Each end of a small air cylinder needs an elastic stop, so 10,000 pieces a year.

The seat in the cover is 16.4 mm across. At its floor, our datum, it widens to 17.1 mm for a height of 0.8 mm, and the stop must hold itself in there. The piston arrives with a flat 15.8 mm boss and should first touch at 3.0 mm above the floor. Metal meets metal 1.1 mm later, which must not happen. A nut 11.6 mm over its corners passes through the middle at one end, and the air enters there too, through an opening up to 13 mm wide. Air must reach the whole piston even while it rests on the stop.

The blow is 0.2 J with 314 N still pushing, from −20 to 80 °C, in greased air.

The stop is a ring moulded in TPU of 55 Shore D, 16.3 mm outside, 13 mm inside and 3 mm thick. The opening clears the nut and matches the air way.

Its area is 76 mm², of which the 15.8 mm boss and the grooves leave 55 mm² in touch with the piston. With an assumed modulus of 150 MPa the stiffness is 150 × 76 / 3 = 3.8 kN/mm. The blow and the push then squeeze it by 0.42 mm, with a peak of 1.6 kN. At 80 °C, with 60 MPa, it gives about 0.76 mm, or up to 0.95 mm if only those 55 mm² carry the load (60 × 55 / 3 = 1.1 kN/mm), still inside the 1.1 mm. The moduli are estimates, so both ends of the temperature range need a test.

A bead 17 mm across and 0.7 mm high at the back snaps into the wider part of the seat, so no glue or screw is needed. Four radial grooves, 1.5 mm wide and 0.5 mm deep, cross the face that meets the piston and let air out to its rim.

The model, in build123d:

```python
"""Cushion ring. z = 0 meets the piston; the bead lies on the seat's floor."""

from build123d import *

ROOM_D = 13  # air room inside the cushion
CUSHION_D = 16.3
CUSHION_T = 3
CUSHION_BEAD_D = 17  # snaps behind the seat's lip
CUSHION_BEAD_T = 0.7
CUSHION_GROOVES = 4  # so that air gets behind the piston
CUSHION_GROOVE_W = 1.5
CUSHION_GROOVE_DEPTH = 0.5
UP = (Align.CENTER, Align.CENTER, Align.MIN)
DOWN = (Align.CENTER, Align.CENTER, Align.MAX)

with BuildPart() as ring:
    Cylinder(CUSHION_D / 2, CUSHION_T, align=UP)
    with Locations((0, 0, CUSHION_T)):
        Cylinder(CUSHION_BEAD_D / 2, CUSHION_BEAD_T, align=DOWN)
    Cylinder(ROOM_D / 2, CUSHION_T, align=UP, mode=Mode.SUBTRACT)
    with BuildSketch():
        with PolarLocations((ROOM_D + CUSHION_D) / 4, CUSHION_GROOVES):
            Rectangle(CUSHION_D - ROOM_D, CUSHION_GROOVE_W)
    extrude(amount=CUSHION_GROOVE_DEPTH, mode=Mode.SUBTRACT)

result = ring.part
```
